Under the tail of a robot's shoulder cover, the cast fork has a window for the cover's four clips. Behind it lies a coil of wires and a drive that must stay dry.

Requirements, with x across the fork and z along it from the shoulder's axis:
- Plug the window: x = ±26, z = 76 to 102, corners of 4 mm radius, in a floor 4 mm thick.
- Let the clips through. They are 6 mm wide and 1.3 mm thick, with outer faces at x = ±25.6, centred at z = 83.5 and 94.5.
- Stay on the cover when it is taken off; the cover's rim, 1.7 mm wide, runs along both long edges of the tail.
- Don't hold the cover up or stiffen the clips.
- 800 a year.

The clips move as they snap in, so what closes the gaps round them has to give. Foam sheet, cut on a steel-rule die, does that for little money.

It is 4 mm thick and fills the floor's depth without reaching into the coil. The outline is 0.5 mm larger than the window on every side, 53 × 27 mm, and is squeezed in. Four notches take the clips. Each is 5.4 mm wide for a 6 mm clip and ends 0.3 mm short of the clip's inner face, so the foam grips them on three sides.

The fourth side stays open. Between each clip's outer face and the window's edge is a gap 0.4 mm wide and about 6 mm long, and with foam alone, water that runs in beside the cover would pass there. A strip of foam outside the clip would be only 0.9 mm wide, too thin to cut cleanly in a 4 mm sheet. So stiff silicone grease fills these four gaps, over the foam's full 4 mm depth. With the gasket glued on, it is spread 0.5 mm thick on the clips' outer faces, from the rim down, each time the cover goes on; the window's edge wipes off what is too much. The barbs at the clips' ends are kept free of it, since they would let go more easily; so when a cover goes on again, the old grease is first wiped off the clips and the window's edge. The foam is closed-cell EPDM, which this grease doesn't swell.

Glue on the cover's rim keeps the gasket with the cover.

The model, in FreeCAD:

```python
"""Shoulder cover gasket."""

import FreeCAD as App
import Part
from FreeCAD import Vector

SHOULDER = dict(centre=0, tail=[(48, 30), (26, 48), (26, 112)], window=(76, 102))
WINDOW_RADIUS = 4
GASKET = dict(thick=4, over=0.5, grip=0.3)  # foam in the window of a trunk that holds a coil; it grips the cover's arms
COVER_PLAY = 0.4
SNAP = dict(width=6, thick=1.3, inset=7.5)  # the covers' arms


def snap_stations(fork):
    return fork["window"][0] + SNAP["inset"], fork["window"][1] - SNAP["inset"]


def rounded_block(x, y, length, width, radius):
    """A block as thick as the gasket, centred on x and y, with its upright edges rounded."""
    thick = GASKET["thick"]
    block = Part.makeBox(length, width, thick, Vector(x - length / 2, y - width / 2, 0))
    return block.makeFillet(radius, [e for e in block.Edges if e.BoundBox.ZLength > thick / 2])


def make_gasket(fork):
    """Stuck under a cover's tail, it plugs the fork's window. Drawn before it is squeezed into the window.
    Its y is the fork's z, from the shoulder's axis; its own z starts at the cover's rim and points into the fork."""
    centre, side, (z0, z1) = fork["centre"], fork["tail"][1][0], fork["window"]
    over, grip = GASKET["over"], GASKET["grip"]
    notch = COVER_PLAY + SNAP["thick"] - grip  # open outward: stiff silicone grease fills the play outside each arm
    foam = rounded_block(centre, (z0 + z1) / 2, 2 * (side + over), z1 - z0 + 2 * over, WINDOW_RADIUS + over)
    notches = [rounded_block(centre + way * side, z, 2 * notch, SNAP["width"] - 2 * grip, over)
               for way in (1, -1) for z in snap_stations(fork)]
    return foam.cut(notches)


result = make_gasket(SHOULDER)
Part.show(result)
```
